On the back of a robot joint a 17 x 30 x 7 ball bearing sits on a fixed 17 mm boss, which ends 2.2 mm below the bearing's outer face and has an M4 thread in its centre. Keep the bearing on the boss and cover it against dust and fingers: its inner ring, 21.2 mm outside, stands still, while the outer ring turns with a fork cheek bored 30 mm that slides on over the cover. Nothing may stand out that catches a sleeve, the joint should stay as short as possible, and 300 a year are wanted.

The cheek slides on over this piece, so it must stay below 30 mm; I make the brim 29.5 mm and only 0.6 mm thick. A land of 21 mm, 0.2 mm high, presses on the inner ring alone and keeps the brim off the turning one.

A flush M4 countersunk screw needs a cone 2.4 mm deep, far more than the brim has. The room for it is inside the bearing: a 16.92 mm pilot goes 2 mm into the bore above the boss. It centres the cap, holds the cone and keeps the screw from dishing the thin brim. It stops 0.2 mm short of the boss, so the screw's force goes into the bearing's ring.

It is turned from 6061-T6, pilot and land first, then the face and countersink, and black anodised.

CAD program (FreeCAD, mm):

```python
"""Idler cap. Its outer face lies on z = 0; land and pilot point to +z, toward the boss."""

import FreeCAD as App
import Part
from FreeCAD import Vector

METRIC = {2.5: (0.45, 2.05, 2.7, 4.5, 2.5, 2), 3: (0.5, 2.5, 3.4, 5.5, 3, 2.5), 4: (0.7, 3.3, 4.2, 7, 4, 3)}
EDGE = 0.3
SLIP = 0.04  # play of the pilot in the bearing's bore, on each side
IDLER_BEARING = (17, 30, 7)
CAP_D, CAP_T, CAP_LAND_D, CAP_LAND_H = 29.5, 0.6, 21, 0.2
CAP_PILOT_D, CAP_PILOT_L = IDLER_BEARING[0] - 2 * SLIP, 2  # fills the bearing's bore, so that the screw can't dish the cap
CAP_THREAD = 4
CAP_SINK_D = 9
Z_IDLER = CAP_T + CAP_LAND_H


def half_section(points):
    """Face in the XZ plane from the corners (diameter, z) of a turned contour."""
    corners = [Vector(d / 2, 0, z) for d, z in points]
    return Part.Face(Part.makePolygon(corners + corners[:1]))


pilot, top = CAP_PILOT_D, Z_IDLER + CAP_PILOT_L
hole = METRIC[CAP_THREAD][2]
sink_depth = (CAP_SINK_D - hole) / 2  # 90 degree countersink

cap = half_section([
    (CAP_SINK_D, 0),
    (CAP_D, 0),
    (CAP_D, CAP_T),
    (CAP_LAND_D, CAP_T),
    (CAP_LAND_D, Z_IDLER),
    (pilot, Z_IDLER),
    (pilot, top - EDGE),
    (pilot - 2 * EDGE, top),
    (hole, top),
    (hole, sink_depth),
]).revolve(Vector(0, 0, 0), Vector(0, 0, 1), 360)

result = cap
Part.show(result)
```
